- Carries the lid of a floor-standing dock and stops it when open.
- Datum: the hinge pin's axis and the ledge's flat top, 12.2 mm below it.
- Pin: 2 × 60 mm, fixed in this part.
- Lid: its knuckle fills the middle 36 mm of the pin. It opens 95 degrees, and its tail edge, 8.4 mm from the pin, then has to be stopped.
- Ledge: 2.2 mm thick, with two 2.9 × 9.5 mm screws from below, 24 mm either side of the middle and 0.9 mm inboard of the pin.
- Room: the lid's underside 15.2 mm above the ledge over the pin's ends, but its ribs only 8.2 mm above it in the middle 36 mm; a wall 10.5 mm outboard of the pin, curving in to about 7.5 mm at the pin's ends; a gasket 7.5 mm inboard of the pin.
- Load: a hand pushing the open lid with 5 N, 224 mm from the pin.
- 50,000 a year.

The lid is a long lever on a small block. 5 N at 224 mm, held 7.7 mm from the pin, makes 145 N at the stop and 150 N on the pin, which also takes the push itself. That asks for glass-filled nylon.

The stop is an upright bar, 3.5 mm thick, on a foot of 3.1 mm. The lid's tail meets it only about 1.4 mm above the foot, so the bar hardly bends.

An eye at each end, 11.7 mm long, holds the pin in a 1.96 mm press-fit bore. Between the eyes 36.6 mm stay free for the knuckle. Two webs tie each eye to the bar.

Pushed backward, the block tips about its outer edge and pulls each screw with about 66 N. The pilot holes are 8.2 mm deep to give the threads length.

CAD program (FreeCAD, mm):

```python
"""Lid hinge block, drawn where it stands in the dock: the pin's axis runs along y at x = -108, z = 321.2, with its middle at y = 230; the ledge's top is z = 309, and inboard is +x."""

import FreeCAD as App
import Part
from FreeCAD import Vector
from math import asin, cos, radians, sin, tan

RIB_DRAFT = 0.6
PLAY = 0.3
PILOT_D = 2.3
DOCK_Y = 230
DOCK_CROWN = 1500
LID_X = 116
LID_HALF_DEPTH = 78.5
LID_FLAT = 10
LID_GAP = 2.5
LID_TOP = 326
LID_TAIL_Z = 318.5
LEDGE_Z = 309
HINGE_X, HINGE_Z, HINGE_HALF, HINGE_R, HINGE_PIN_D, HINGE_PIN_L, LID_SWING = -108, 321.2, 18, 2.15, 2, 60, 95
HINGE_FOOT_T = 3.1
HINGE_BAR_T = 3.5
HINGE_BAR_TOP = 316.7
HINGE_SCREWS = [(HINGE_X + 0.9, DOCK_Y + s * 24) for s in (-1, 1)]


def swung(point, about, angle):
    x, y = point[0] - about[0], point[1] - about[1]
    c, s = cos(radians(angle)), sin(radians(angle))
    return about[0] + x * c - y * s, about[1] + x * s + y * c


def slope(angle):
    return tan(radians(angle))


def lid_ends(grow, z0, z1, draft):
    """The lid's plan: crowned front and back, round ends with a short flat. Here, the rounds of its -x end."""
    half_x, half_y = LID_X + grow, LID_HALF_DEPTH + grow
    back = DOCK_CROWN - half_y + LID_FLAT
    r = (DOCK_CROWN ** 2 - half_x ** 2 - back ** 2) / (2 * (DOCK_CROWN - half_x))
    high = z1 - z0
    a, b = [Part.makeCone(r, r - high * slope(draft), high, Vector(r - half_x, DOCK_Y + s * LID_FLAT, z0))
            for s in (1, -1)]
    return a.fuse(b)


def prism(x0, x1, y0, y1, z0, z1, draft=RIB_DRAFT):
    """The rectangle, true at z0, narrowing toward z1 by the draft."""
    d = (z1 - z0) * slope(draft)
    # a wedge narrows along its own y, so it is stood up afterwards
    wedge = Part.makeWedge(x0, z0, -y1, -y1 + d, x0 + d, x1, z1, -y0, -y0 - d, x1 - d)
    return wedge.rotated(Vector(0, 0, 0), Vector(1, 0, 0), 90)


def upright(wire, y0, y1):
    """An outline in x and z, drawn at y0, carried to y1."""
    return Part.Face(wire).extrude(Vector(0, y1 - y0, 0))


HINGE_STOP = swung((-LID_X, LID_TAIL_Z), (HINGE_X, HINGE_Z), LID_SWING)  # where the open lid's tail bears on the block

inner, outer, foot = HINGE_HALF + PLAY, HINGE_PIN_L / 2, LEDGE_Z + HINGE_FOOT_T
face = HINGE_STOP[0] - (HINGE_STOP[1] - LEDGE_Z) * slope(RIB_DRAFT)
toe = face + HINGE_BAR_T
gusset = [(HINGE_X, LEDGE_Z), (toe - 0.2, LEDGE_Z), (toe - 0.4, HINGE_BAR_TOP - 0.4),
          (HINGE_X + 1.3, HINGE_Z + 1.4), (HINGE_X, HINGE_Z + 1.4)]

# the eye's flanks run tangent to the round at the pin and to a slightly larger one at the ledge
foot_r = HINGE_R + 0.12
lean = asin((foot_r - HINGE_R) / (HINGE_Z - LEDGE_Z))

block = prism(-LID_X, toe - 1, DOCK_Y - outer, DOCK_Y + outer, LEDGE_Z, foot)
block = block.common(lid_ends(LID_GAP - 0.8, LEDGE_Z, foot, RIB_DRAFT))
parts = [prism(face, toe, DOCK_Y - outer, DOCK_Y + outer, LEDGE_Z, HINGE_BAR_TOP)]
for s in (1, -1):
    y = sorted((DOCK_Y + s * inner, DOCK_Y + s * outer))
    right = Vector(HINGE_X + HINGE_R * cos(lean), y[0], HINGE_Z + HINGE_R * sin(lean))
    top = Vector(HINGE_X, y[0], HINGE_Z + HINGE_R)
    left = Vector(HINGE_X - HINGE_R * cos(lean), y[0], HINGE_Z + HINGE_R * sin(lean))
    low_left = Vector(HINGE_X - foot_r * cos(lean), y[0], LEDGE_Z + foot_r * sin(lean))
    low_right = Vector(HINGE_X + foot_r * cos(lean), y[0], LEDGE_Z + foot_r * sin(lean))
    eye = upright(Part.Wire([
        Part.Arc(right, top, left).toShape(),
        Part.LineSegment(left, low_left).toShape(),
        Part.LineSegment(low_left, low_right).toShape(),
        Part.LineSegment(low_right, right).toShape(),
    ]), *y)
    parts.append(eye.common(prism(-LID_X, toe, *y, LEDGE_Z, LID_TOP)))
    for web in ((y[0], y[0] + 2.4), (y[1] - 2.4, y[1])):
        rib = upright(Part.makePolygon([Vector(x, web[0], z) for x, z in gusset + gusset[:1]]), *web)
        parts.append(rib.common(prism(-LID_X, toe, *web, LEDGE_Z, LID_TOP)))

boss = outer - inner - 2
for _, y in HINGE_SCREWS:
    parts.append(Part.makeBox(3, boss, LID_TAIL_Z - LEDGE_Z, Vector(HINGE_X + 1, y - boss / 2, LEDGE_Z)))
block = block.multiFuse(parts).removeSplitter()

for x, y in HINGE_SCREWS:
    block = block.cut(Part.makeCylinder(PILOT_D / 2, 8.2, Vector(x, y, LEDGE_Z)))
block = block.cut(Part.makeCylinder((HINGE_PIN_D - 0.04) / 2, 2 * outer,
                                    Vector(HINGE_X, DOCK_Y - outer, HINGE_Z), Vector(0, 1, 0)))

result = block.removeSplitter()
Part.show(result)
```
